Body and propeller guard of a small camera quadcopter; 2,000 a year. Datum: aircraft centre on the ground, z up, nose to -y, left +x. Sizes in mm.
- Rotors at (±46.3, ±46.3): propellers 76 across, blade tips at z 12 to 15.
- Top plate 3 thick, its underside at z 30, with a rounded ear that reaches 31.6 out on +x and on -x; bottom plate's top at z 7. Four spacers join them, 28.8 out on the centre lines: 5 diameter, 3.5 above z 28.54.
- In the middle, turned 45°: a video unit 30.5 x 32.5, z 5 to 19.5, with a USB socket and a button to reach from outside.
- Motor wires enter below each arm; at the rear left so do the battery's two leads, 2.8 thick, near z 22, and beside them the USB lead's four wires, 0.6 thick.
- Three belly covers: 2 mm thread-forming screws, 70.7 out on +x, -x and +y.
- Camera cage: feet at (±12.1, -78.9), z 16.2, M2 from below.
- Front cover: under the nose on the cage's screws, its top there at z 7; the antenna's stem lies on it.
- Antenna stem in the nose, 7 wide, z 7 to 12.5; its two whiskers, 1.4 thick, run round the outside of the front rings at z 9.8.
- Lowest neighbour at z 1.7.
- Fits a 210 square; takes knocks against walls.

Rings, deck and centre bay make one PA6 moulding, so no joints lie between the rotors. I want a two-plate tool without slides. The throats therefore have 1° of draft, and the side windows and wire notches are shut-offs whose edges lean 3.5°.

Each throat is 39.1 in radius and flares upward on a 7.3 radius. At the blades' trailing tips that leaves 1.7 of air. The lip ends at z 16.2, above the tips, so a wall meets nylon first.

Under the deck the body is hollow, with ribs and bosses for the covers' screws. The centre rises as a tower to the top plate. Its shelf is 1.5 thick, with 3.6 holes that let the spacers' thin ends through to the metal. Four pairs of thin feet reach down to z 0 and keep the belly's screw heads off the ground. In the nose, two ribs press the antenna's stem down by 0.4.

The part in build123d (millimetres):

```python
"""Duct."""

import functools
import math
from build123d import *

MOTOR = 46.3  # each rotor's axis from both centre lines
ROTORS = {"front left": (1, -1), "front right": (-1, -1), "rear right": (-1, 1), "rear left": (1, 1)}
PLATE_Z = 30
PLATE_T = 3
TOP_Z = PLATE_Z + PLATE_T
POST_R = 28.8  # the four standoffs, on the centre lines
CLEAR_M2 = 2.2
DRAFT = math.tan(math.radians(1))
SHUT_OFF = math.tan(math.radians(3.5))  # the lean of an opening's edge, where a mould's halves shut on each other
GRIP = 0.15  # a side, by which the saddle's cheeks squeeze the antenna's soft stem
THROAT_R, THROAT_Z, FLARE_R = 39.1, 8.95, 7.3
RIM_Z, DECK_Z, LIP_T, LIP_R = 7, 16.2, 0.9, 46.6
WAIST_X, WAIST_R = 73, 18  # the hollow between two rings
NOSE_Y, NOSE_HALF, NOSE_BLEND = -81.4, 14, 12
CEILING_Z, SHELF_Z = 14.6, 28.5  # inside the deck and the tower
TOWER = [(13.9, 57, 56, 37), (17.5, 50.6, 48.5, 36), (23.5, 43, 41.2, 35), (TOP_Z, 34, 29.6, 33.3)]  # z, and reach of the side, front and rear fins
EAR_X = 23  # beyond it the tower rises round the plate's ears
HATCH_R, HATCH_REACH, POST_BOSS_R = 46.6, 26.6, 2.9  # opening in the tower's top
COVER_SCREW_R = 70.7
FOOT = [(42, 7.3), (47.5, 5.6, 12), (53.5, 0, 5), (61, 0, 4), (64.5, 5, 8), (68.6, 7.3)]  # along an arm, and z
SKIRT_R, SKIRT_T, SKIRT_FROM, SKIRT_TO, SKIRT_RIB = 43.2, 1.2, -109, -16, -34
VENT_R, VENT_W, VENT_L, VENT_STEP, VENTS = 42.85, 1.2, 1.6, 6.3, 6
SOCKET_ASIDE, BIND_ASIDE = 3.5, 7.9  # the video unit's USB-C socket and bind button, from the middle of their sides
WINDOWS = [(225, -SOCKET_ASIDE, 13.4, 10.5, 21.5), (45, BIND_ASIDE, 3.8, 12, 18)]  # to reach them: wall, offset, width, sill and lintel
WINDOW_WAIST = 14.8
SEAT_RIB_R, SEAT_RIB_ANGLE = 42.3, 36  # the covers' inner ends bear on these ribs
WIRE_NOTCH, LEAD_NOTCH = (9, 27.3), (15, 20.6)  # width and floor, under the arms
ANTENNA_NOTCH, STEM_W = (8.6, 12.5), 7
SADDLE_END, SADDLE_PRESS, SADDLE_RIB_X = -75.4, 0.4, 1.3  # behind the notch, ribs press the antenna's stem onto the front cover
TAIL_SLOT_X, TAIL_SLOT = 4.6, (1.6, 13.5)  # width and top of two slots in the rear wall
COVER_END = 69
CAGE_IN = 10.3
CAGE_T = 3.6
CAGE_X = CAGE_IN + CAGE_T / 2
CAGE_FRONT_Y = -78.9
POST_SPIGOT_D = 3.5
RIGHT = (1, 0, 0)
LOW = (Align.CENTER, Align.CENTER, Align.MIN)


def path(start, *steps):
    """A face within lines and arcs: a step is a point, or (a point on the arc, its end)."""
    edges, here = [], start
    for step in steps:
        arc = isinstance(step[0], tuple)
        end = step[1] if arc else step
        if math.dist(here, end) > 1e-6:
            edges.append(Edge.make_three_point_arc(here, *step) if arc else Edge.make_line(here, end))
        here = end
    if math.dist(here, start) > 1e-6:
        edges.append(Edge.make_line(here, start))
    face = Face(Wire(edges))
    return face if face.normal_at().Z > 0 else -face


def outline(corners):
    """A face within corners (x, y) or (x, y, radius)."""
    steps = []
    for before, corner, after in zip(corners[-1:] + corners[:-1], corners, corners[1:] + corners[:1]):
        if len(corner) == 2:
            steps.append(corner)
            continue
        p = Vector(*corner[:2])
        a, b = (Vector(*before[:2]) - p).normalized(), (Vector(*after[:2]) - p).normalized()
        half, r = math.acos(a.dot(b)) / 2, corner[2]
        first, mid, last = (tuple(v)[:2] for v in (p + a * (r / math.tan(half)), p + (a + b).normalized() * (r / math.sin(half) - r), p + b * (r / math.tan(half))))
        steps += [first, (mid, last)]
    return path(*steps)


def both_sides(half):
    """Corners of the +x half, completed by their mirror image."""
    return half + [(-c[0], *c[1:]) for c in reversed(half) if c[0]]


def spun(point, degrees):
    c, s = math.cos(math.radians(degrees)), math.sin(math.radians(degrees))
    return (point[0] * c - point[1] * s, point[0] * s + point[1] * c, *point[2:])


def grown(face, by):
    return Face(face.outer_wire().offset_2d(by))


def level(z):
    return Plane.XY.offset(z)


def side(x):
    return Plane.YZ.offset(x)


def between_rings(along, r):
    """Half the width left between two circles of radius r about neighbouring rotors."""
    return MOTOR - math.sqrt(r * r - (along - MOTOR) ** 2)


def star(r, reach, notch=None):
    """The four-armed figure between the rotors, cut off at reach."""
    w, waist = between_rings(reach, r), MOTOR - r / math.sqrt(2)
    steps = []
    for a in range(0, 360, 90):
        steps += ([spun((notch, 0), a)] if notch else []) + [spun((reach, w), a), (spun((waist, waist), a), spun((w, reach), a))]
    return path(spun((reach, -w), 0), *steps)


def at_rotors(section):
    """The section (r, z) turned about each rotor's axis."""
    body = Solid.revolve(Plane.XZ * section, 360, Axis.Z)
    return [Pos(a * MOTOR, b * MOTOR) * Rot(0, 0, math.degrees(math.atan2(b, a))) * body for a, b in ROTORS.values()]


POSTS = [spun((POST_R, 0), a) for a in range(0, 360, 90)]


def junctions(grow):
    """The plan of the body between the rings, at the rim."""
    x, y, nose = 79.9 + grow, 22.8, NOSE_Y - grow
    return path((x, -y), ((WAIST_X + grow, 0), (x, y)), (y, x), ((0, WAIST_X + grow), (-y, x)), (-x, y), ((-WAIST_X - grow, 0), (-x, -y)),
                (-35.7, nose - 4.4), ((-25, nose - 1.2), (-NOSE_HALF, nose)), (NOSE_HALF, nose), ((25, nose - 1.2), (35.7, nose - 4.4)))


def hollow(grow):
    """The plan of the room under the deck, before the rings' walls are taken from it."""
    x, y, waist, nose = 75.4 + grow, 17 + grow, WAIST_X - 1.4 + grow, NOSE_Y + 1.3 - grow
    return path((x, -y), ((waist, 0), (x, y)), (y, x), ((0, waist), (-y, x)), (-x, y), ((-waist, 0), (-x, -y)),
                (-23.5 - grow, nose - 0.9), (-NOSE_HALF, nose), (NOSE_HALF, nose), (23.5 + grow, nose - 0.9))


def tower_block(wall, top):
    """The tower with its four pointed fins, before the inlets are cut from it."""
    (z1, *low), (z2, *high) = TOWER[-2:]
    rows = TOWER[:-1] + [(top, *(a + (b - a) * (top - z1) / (z2 - z1) for a, b in zip(low, high)))]
    wires = []
    for z, flank, front, rear in rows:
        reaches = (flank - 1.7 * wall, rear - 1.25 * wall, flank - 1.7 * wall, front - 1.7 * wall)
        wires.append(Wire.make_polygon([spun((*p, z), 90 * k) for k, a in enumerate(reaches) for p in ((a - 9, -10.5), (a, -0.5), (a, 0.5), (a - 9, 10.5))]))
    return Solid.make_loft(wires, ruled=True)


def wall_notches():
    """Ways for the motor wires and the battery leads, open to the top."""
    cuts = []
    for name, (a, b) in ROTORS.items():
        width, floor = LEAD_NOTCH if name == "rear left" else WIRE_NOTCH
        flank = outline(both_sides([(width / 2 + (z - floor) * SHUT_OFF, z) for z in (floor, TOP_Z + 1)]))
        cuts.append(Rot(0, 0, math.degrees(math.atan2(b, a))) * Solid.extrude(side(18) * flank, (6, 0, 0)))
    return cuts


def arch(width, top, corner):
    """A notch that is open to the rim."""
    return outline(both_sides([(width / 2 + 0.3, RIM_Z - 1), (width / 2, top, corner)]))


def wall_windows():
    """Widest where the mould's halves meet in the leaning wall."""
    cuts = []
    for wall, aside, width, sill, lintel in WINDOWS:
        low, high = ((width / 2 - abs(z - WINDOW_WAIST) * SHUT_OFF, z, 1.5) for z in (sill, lintel))
        window = outline(both_sides([low, (width / 2, WINDOW_WAIST), high]))
        cuts.append(Rot(0, 0, wall) * Pos(0, aside) * Solid.extrude(side(18) * window, (11, 0, 0)))
    return cuts


@functools.cache
def duct_room():
    with BuildPart() as room:
        loft([level(-1) * hollow(0.14), level(CEILING_Z) * hollow(-0.14)], ruled=True)
        add(tower_block(1.3, SHELF_Z))
        add(at_rotors(path((0, -2), (40.5, -2), (40.7, 9), ((41.3, 11.6), (42.4, 13.2)), ((44.5, 16), (45.5, 20.4)), (45.9, 34), (0, 34))), mode=Mode.SUBTRACT)
        # Screw bosses, and the ribs that close the arms behind the covers
        rib = outline([(-0.5, RIM_Z - 1), (0.5, RIM_Z - 1), (0.65, DECK_Z), (-0.65, DECK_Z)])
        for a in (0, 90, 180):
            extrude(Rot(0, 0, a) * Pos(COVER_END + 0.8, 0) * (Plane.XZ * rib), 16, both=True, mode=Mode.SUBTRACT)
            with Locations(spun((COVER_SCREW_R, 0, RIM_Z - 1), a)):
                Cone(2, 2.15, 10, align=LOW, mode=Mode.SUBTRACT)
        seat = Solid.make_loft([(level(z) * outline([(40, -w), (SEAT_RIB_R + w - 0.4, -w), (SEAT_RIB_R + w - 0.4, w), (40, w)])).outer_wire() for z, w in ((RIM_Z - 1, 0.4), (CEILING_Z, 0.55))])
        add([Pos(a * MOTOR, b * MOTOR) * Rot(0, 0, math.degrees(math.atan2(-b, -a)) + s * SEAT_RIB_ANGLE) * seat for a, b in ROTORS.values() for s in (1, -1)], mode=Mode.SUBTRACT)
        # The antenna's saddle: two ribs from above, and two cheeks
        for x, low in ((SADDLE_RIB_X, ANTENNA_NOTCH[1] - SADDLE_PRESS), (STEM_W / 2 - GRIP + 0.55, RIM_Z + 0.8)):
            for s in (1, -1):
                with BuildSketch(level(low)):
                    with Locations((s * x, NOSE_Y)):
                        Rectangle(1, 2 * (SADDLE_END - NOSE_Y) - 0.3)
                extrude(amount=DECK_Z - low, taper=-1, mode=Mode.SUBTRACT)
        for s in (1, -1):
            extrude(Pos(s * (CAGE_X + 2.2), -76) * (Plane.XZ * rib), 7, both=True, mode=Mode.SUBTRACT)
            with Locations((s * CAGE_X, CAGE_FRONT_Y, RIM_Z - 1)):
                Cone(2.2, 2.35, 10, align=LOW, mode=Mode.SUBTRACT)
    return room.part


@functools.cache
def skirt():
    """The outer wall of the front left ring; the antenna's whisker lies in the groove behind it."""
    span = SKIRT_TO - SKIRT_FROM
    with BuildPart() as wall:
        section = outline([(SKIRT_R, RIM_Z), (SKIRT_R + SKIRT_T, RIM_Z), (SKIRT_R + SKIRT_T + 0.15, 15.5), (SKIRT_R - 0.15, 15.5)])
        revolve(Rot(0, 0, SKIRT_FROM) * (Plane.XZ * section), Axis.Z, span)
        for angle, way, slope in ((SKIRT_FROM, 1, 0.3), (SKIRT_TO, -1, 4)):
            end = outline([(-way, 6), (way * (slope + 1.5), 6), (way * slope, 8, 2), (0, 15.6), (-way, 15.6)])
            extrude(Rot(0, 0, angle) * (side(40) * end), 7, dir=spun(RIGHT, angle), mode=Mode.SUBTRACT)
        rib = outline([(-0.5, RIM_Z), (0.5, RIM_Z), (0.65, 14.6), (-0.65, 14.6)])
        extrude(Rot(0, 0, SKIRT_RIB) * (side(40.5) * rib), 3.2, dir=spun(RIGHT, SKIRT_RIB))
    return Pos(MOTOR, -MOTOR) * wall.part


@functools.cache
def make_duct():
    with BuildPart() as tower:
        add(tower_block(0, TOP_Z))
        add(at_rotors(path((0, 13), (41.3, 13), (41.3, 13.8), ((43.2, 16.5), (44.2, 20.5)), (44.62, 34), (0, 34))), mode=Mode.SUBTRACT)
        with BuildSketch(level(PLATE_Z)):
            Rectangle(2 * EAR_X, 120)
            add(grown(outline(both_sides([(20, -9), *EAR, (20, 9)])), 0.2))
        extrude(amount=5, mode=Mode.SUBTRACT)
    with BuildPart() as duct:
        # Deck and lips
        with BuildSketch(level(DECK_Z - LIP_T)) as deck:
            with GridLocations(2 * MOTOR, 2 * MOTOR, 2, 2):
                Circle(LIP_R)
            Rectangle(2 * MOTOR, 2 * MOTOR)
            with Locations((0, (NOSE_Y - 0.5) / 2)):
                Rectangle(40, 0.5 - NOSE_Y)
            fillet([v for v in deck.vertices() if abs(v.X * v.Y) < 1], WAIST_R)
            fillet([v for v in deck.vertices() if abs(v.Y - NOSE_Y + 0.5) < 0.01], NOSE_BLEND)
        extrude(amount=LIP_T)
        # Rings, the body between them, skirts and feet
        add(at_rotors(path((30, RIM_Z), (41.25, RIM_Z), (41.35, 10.3), ((42.85, 13.9), (46.2, 15.4)), (30, 15.4))))
        loft([level(RIM_Z) * junctions(0), level(15.5) * junctions(0.15)], ruled=True)
        add([skirt(), skirt().mirror(Plane.YZ)])
        for a in range(0, 360, 90):
            extrude(Rot(0, 0, a) * (Plane.XZ * outline(FOOT)), 16, both=True)
        # Throats with their bell mouths
        mouth = [(THROAT_R + FLARE_R * (1 - math.cos(t)), THROAT_Z + FLARE_R * math.sin(t)) for t in map(math.radians, (45, 86))]
        add(at_rotors(path((0, -1), (THROAT_R + 10 * DRAFT, -1), (THROAT_R, THROAT_Z), tuple(mouth), (mouth[1][0], 18), (0, 18))), mode=Mode.SUBTRACT)
        add(tower.part)
        add(duct_room(), mode=Mode.SUBTRACT)
        # The tower's top
        with BuildSketch(level(SHELF_Z - 0.5)):
            add(star(HATCH_R, HATCH_REACH))
            with Locations(*POSTS):
                Circle(POST_BOSS_R, mode=Mode.SUBTRACT)
        extrude(amount=PLATE_Z - SHELF_Z + 0.5, mode=Mode.SUBTRACT)
        with BuildSketch(level(SHELF_Z - 0.5)):
            with Locations(*POSTS):
                Circle(POST_SPIGOT_D / 2 + 0.05)
        extrude(amount=3, mode=Mode.SUBTRACT)
        add(wall_notches(), mode=Mode.SUBTRACT)
        # Vents in three walls, and the windows to the video unit
        with BuildSketch(level(11)):
            for name, (a, b) in ROTORS.items():
                if name != "front right":
                    with Locations((a * MOTOR, b * MOTOR)):
                        with PolarLocations(VENT_R, VENTS, math.degrees(math.atan2(-b, -a)) - VENT_STEP * (VENTS - 1) / 2, VENT_STEP * VENTS):
                            SlotOverall(VENT_L, VENT_W)
        extrude(amount=9, mode=Mode.SUBTRACT)
        add(wall_windows(), mode=Mode.SUBTRACT)
        # Three-cornered windows and screw holes in the deck
        with BuildSketch(level(CEILING_Z - 0.5)):
            for a in (0, 90, 180):
                add(Rot(0, 0, a) * outline([(54.8, 0, 1.2), (68.4, -4.9, 1.5), (68.4, 4.9, 1.5)]))
            add(outline([(0, -58, 1.5), (-9.8, -75.3, 1.5), (9.8, -75.3, 1.5)]))
        extrude(amount=3, mode=Mode.SUBTRACT)
        with Locations(*[spun((COVER_SCREW_R, 0, RIM_Z), a) for a in (0, 90, 180)]):
            Cone(0.86, 0.76, 10, align=LOW, mode=Mode.SUBTRACT)
        with Locations((CAGE_X, CAGE_FRONT_Y, RIM_Z), (-CAGE_X, CAGE_FRONT_Y, RIM_Z)):
            Cone(CLEAR_M2 / 2 + 0.1, CLEAR_M2 / 2, 10, align=LOW, mode=Mode.SUBTRACT)
        # The antenna's notch in the nose, and the slots in the rear wall
        extrude(Pos(0, NOSE_Y) * (Plane.XZ * arch(*ANTENNA_NOTCH, 1)), 1.55, both=True, mode=Mode.SUBTRACT)
        for s in (1, -1):
            extrude(Pos(s * TAIL_SLOT_X, WAIST_X) * (Plane.XZ * arch(*TAIL_SLOT, 0.5)), 4.5, both=True, mode=Mode.SUBTRACT)
    return duct.part


EAR = [(20.6, -7.9, 5), (30.3, -3, 2.5), (32, 0, 2.5), (30.3, 3, 2.5), (20.6, 7.9, 5)]

result = make_duct()
```
